- Upright of the bracket that hangs a 3 kg riveting head under a robot's flange.
- Datum: centre of the flange face, z up, x toward the rivet gun.
- Above: a disc with its underside at z = −10. Two M5 × 16 screws come down through it at x = 27, y = ±11, and reach 11.5 below it.
- Behind: a 10 mm thick rib on y = 0, touching at x = 22 from z = −10 to −90, with M4 threads at z = −19, −29.5, −40 and −58.
- In front: a spacer block at x = 32, from z = −98 down, and 3 mm wider on the left (+y) below z = −121. Four M5 screws pass from behind at y = ±14, z = −105 and −121. Their heads must not stand out behind, nor those of the rib screws in front.
- Worst moment: 39 N m, when the wrist brakes.
- Workshop air, some coolant.
- 400 a year.

The neighbours leave 10 mm between rib and spacer, so this is a flat plate of that thickness. It has screws in three directions, including its top edge, so it is milled from 6061 and anodised.

It is 42 mm wide and 119 long, and 3 mm wider on the left at its lower end. The top edge has two M5 threads, 13 deep, with 2.5 mm of metal on each side.

Four M4 holes for the rib are counterbored 4.5 deep from the front, and four M5 holes for the spacer 5 deep from behind, so both faces stay flat. The lower M5 holes are 8 mm from the end.

The rib stiffens the plate toward the gun. If the plate had to take all 39 N m alone at the upper M5 counterbores, which leave 22 mm of width at full thickness, the section of 22 × 10² / 6 = 367 mm³ would see 106 MPa. That is under half of the alloy's yield.

The part in CadQuery (millimetres):

```python
"""Tool plate."""

import math
import cadquery as cq

PITCH = {5: 0.8}
CLEARANCE = {4: 4.5, 5: 5.5}
COUNTERBORE = {4: 8, 5: 10}
DISC_T = 10
TOOL_PLATE_X, TOOL_PLATE_T, TOOL_PLATE_W, TOOL_PLATE_END = 22, 10, 42, -129
CLAMP_TOP = -98
CLAMP_H = 30

PLATE_FACE = TOOL_PLATE_X + TOOL_PLATE_T
CLAMP_Z = CLAMP_TOP - CLAMP_H / 2

HALF_PLATE = TOOL_PLATE_W / 2
STEP_Z = -116  # plate and spacer widen on the left

piece = (
    cq.Workplane("YZ", origin=(TOOL_PLATE_X, 0, 0))
    .polyline([
        (-HALF_PLATE, TOOL_PLATE_END),
        (HALF_PLATE + 3, TOOL_PLATE_END),
        (HALF_PLATE + 3, STEP_Z - 5),
        (HALF_PLATE, STEP_Z),
        (HALF_PLATE, -DISC_T),
        (-HALF_PLATE, -DISC_T),
    ])
    .close()
    .extrude(TOOL_PLATE_T)
    .edges("|X")
    .edges(cq.selectors.NearestToPointSelector((TOOL_PLATE_X + TOOL_PLATE_T / 2, HALF_PLATE, STEP_Z)))
    .fillet(7)
)

# Rib screws, M4: heads sunk into the front face
piece = (
    piece.copyWorkplane(cq.Workplane("YZ", origin=(PLATE_FACE, 0, 0)))
    .pushPoints([(0, z) for z in (-19, -29.5, -40, -58)])
    .cboreHole(CLEARANCE[4], COUNTERBORE[4], 4.5)
)

# Adapter screws, M5: heads sunk into the rear face
rear = cq.Plane(origin=(TOOL_PLATE_X, 0, CLAMP_Z), xDir=(0, -1, 0), normal=(-1, 0, 0))
piece = (
    piece.copyWorkplane(cq.Workplane(rear))
    .rarray(28, 16, 2, 2)
    .cboreHole(CLEARANCE[5], COUNTERBORE[5], 5)
)

# Hanger screws, M5x16: tapped into the top edge
grip = DISC_T - 5.5
depth = 16 - grip + 2 * PITCH[5]
drill_depth = depth + 2.5 * PITCH[5]
core = (5 - PITCH[5]) / 2
for y in (-11, 11):
    tapped = (
        cq.Workplane("XZ", origin=(TOOL_PLATE_X + TOOL_PLATE_T / 2, y, -DISC_T))
        .polyline([
            (0, 0),
            (5 / 2, 0),
            (5 / 2, -depth),
            (core, -depth),
            (core, -drill_depth),
            (0, -drill_depth - core * math.tan(math.radians(20))),
        ])
        .close()
        .revolve(360, (0, 0), (0, 1))
    )
    piece = piece.cut(tapped)

result = piece
```
